Two solid steel beams, 70 mm square with centres 270 mm apart, form a sliding frame that carries a drilling mast. This part ties their front ends and takes the cylinder that moves the frame: two lugs, 12 mm thick and 70 mm high, stand on its rear face 22 mm either side of the middle and load it with up to 31 kN along the beams. An emergency-stop box, 68 mm square, also mounts on its front face, centred 255 mm to one side of the middle and level with the beams, with M4 screws at opposite corners, 54 mm apart across and 40 mm in height. It works outdoors; 25 a year.

The cylinder pushes at the middle, while the beams hold only the ends, so bending sets the thickness. Between the beams' inner faces the span is 200 mm. Suppose they merely prop the plate: each lug's 15.5 kN acts 78 mm from a support and gives 1.21 kNm. A section 70 mm high and 20 mm thick then sees 259 N/mm². At 15 mm it would be 460, above S355's yield. The welded ends lower the real figure.

The plate covers both beam ends and is as high as they are, so it adds nothing to the frame's depth. On one side it runs on past the beam to 295 mm from the middle, which gives the stop box a backing over its full width. Two M4 holes, 12 mm deep, are tapped there and don't break through.

It is laser-cut, drilled and tapped. The free end has 8 mm corner radii, because people reach for the button beside it.

CAD program (FreeCAD, mm):

```python
"""Slide front, drawn where it stands in the machine: x runs along the beams, and the front face looks toward -x.
The rear face is at x = -450, the middle between the beams at y = 350, and their mid-height at z = 1508."""

import FreeCAD as App
import Part
from FreeCAD import Vector

SHORT_LUG = 40
LIGHT_TUBE = (70, 70, 6)
DECK_Z = 1403
BOOM_Y = 350
RAIL_T = 15
BLOCK_Z = (-27.5, 32.5)
PLATE_T, SADDLE_T = 20, 25
DECK_RAIL_Z = DECK_Z + RAIL_T / 2
SADDLE_Z = DECK_RAIL_Z + BLOCK_Z[1]
SADDLE_TOP = SADDLE_Z + SADDLE_T
SLIDE_Z = SADDLE_TOP + SHORT_LUG  # the middle of the beams and of the reach cylinder
SLIDE_TOP = SLIDE_Z + LIGHT_TUBE[0] / 2
SLIDE_X = (-450, 700)
BEAM_Y = 135
SLIDE_HALF = BEAM_Y + LIGHT_TUBE[0] / 2
STATION_Y = 95
STATION_HOLES = ((-20, -27), (20, 27))

part = Part.makeBox(
    PLATE_T,
    BOOM_Y + SLIDE_HALF - (STATION_Y - 40),
    LIGHT_TUBE[0],
    Vector(SLIDE_X[0] - PLATE_T, STATION_Y - 40, SLIDE_TOP - LIGHT_TUBE[0]),
)
corners = [e for e in part.Edges
           if e.BoundBox.XLength > PLATE_T / 2 and abs(e.CenterOfMass.y - (STATION_Y - 40)) < 0.01]
part = part.makeFillet(8, corners)

for up, y in STATION_HOLES:
    hole = Part.makeCylinder(4 / 2, 12, Vector(SLIDE_X[0] - PLATE_T, STATION_Y + y, SLIDE_Z + up), Vector(1, 0, 0))
    part = part.cut(hole)

result = part
Part.show(result)
```
